The C-shaped side plates of a press brake are 20 mm thick and most stressed round their throats. This part reinforces a plate's inner face; the outer face gets an equal thickness. Distances count back from the bend line, heights from the floor.

- The throat's rear edge is at 250, between heights 775 and 1,212, with R90 corners. The side plate runs back to 1,350.
- The part meets the bed's rear face at 14, under the throat. Above it, it meets the back of a guide bar at 95, and a 25 mm plate that starts at height 1,630 and spans 95 to 275.
- The back gauge's bed lies 20 mm from the side plate, from 150 to 1,050 and heights 550 to 735. One of its M10 screws passes at 215, height 662.
- 329 kN per side opens the throat on the bend line, a million times.
- Weight counts.
- 400 pieces a year.

Without help, the throat's straight edge carries 329,000 / (20 x 1,100) = 15 N/mm² in tension and 329,000 x 800 / (20 x 1,100² / 6) = 65 in bending, and the corners multiply that. The stress falls off behind the edge, so a band is enough and a thicker side plate would be mostly dead weight.

I laser cut the band from 15 mm S355 and weld it on. It is up to 155 mm deep under the throat and about 115 mm wide behind it, then runs up the jaw to the plate at 1,630, so that it doesn't end in the loaded neck. With the equal plate outside, I estimate 53 N/mm² on the straight edge, and the load stays in the side plate's middle.

15 mm also leaves 5 mm under the gauge's bed for a pad. An 11 mm hole passes its screw. The throat's edge is milled through all the plates after welding, so that no step is left there to start a crack. The program draws that edge finished, so each plate must be laser cut with 4 mm of stock along it.

CAD program (CadQuery, mm):

```python
"""Inner throat doubler. Runs from the bed round the throat and behind the way to the mount doubler. Origin on the floor under the bend line."""

import cadquery as cq

THROAT = 250
GAUGE_TRAVEL = 600
PLATE_BACK = 14
THROAT_LOW, THROAT_HIGH, THROAT_CORNER, JAW_FRONT = 775, 1212, 90, 95
DOUBLER_REAR = 275
DOUBLER_FOOT = 1630
THROAT_DOUBLER_T = 15
THROAT_EDGE = [(THROAT, THROAT_HIGH, THROAT_CORNER), (THROAT, THROAT_LOW, THROAT_CORNER), (PLATE_BACK, THROAT_LOW)]
THROAT_DOUBLER_RIM = [(PLATE_BACK, 690), (180, 620, 60), (310, 620, 60), (400, 720, 80), (330, 1280, 200)]
INNER_DOUBLER_KNEE = 1440
GAUGE_NEAR = 5
FINGER_REACH = 295
RAIL_Y = GAUGE_NEAR + FINGER_REACH + GAUGE_TRAVEL / 2
SCREW_Z = 610
RAIL_BED_BOLTS = [(y, z) for y in (-385, 0, 385) for z in (52, -45)]
THIN_RAIL_PAD = [(RAIL_Y + y, SCREW_Z + z) for y, z in RAIL_BED_BOLTS][0]  # the first lies on the throat doubler
CLEAR = {3: 3.4, 4: 4.5, 5: 5.5, 6: 6.6, 8: 9, 10: 11, 12: 13.5, 16: 17.5, 20: 22}

# corners (y, z) or (y, z, radius)
spots = [*THROAT_DOUBLER_RIM, (DOUBLER_REAR, INNER_DOUBLER_KNEE, 200), (DOUBLER_REAR, DOUBLER_FOOT), (JAW_FRONT, DOUBLER_FOOT), (JAW_FRONT, THROAT_HIGH),
         *THROAT_EDGE]

part = (
    cq.Workplane("YZ")
    .polyline([s[:2] for s in spots]).close()
    .moveTo(*THIN_RAIL_PAD).circle(CLEAR[10] / 2)
    .extrude(THROAT_DOUBLER_T / 2, both=True)
)

for y, z, radius in [s for s in spots if len(s) > 2]:
    part = part.edges("|X").edges(cq.selectors.NearestToPointSelector((0, y, z))).fillet(radius)

result = part
```
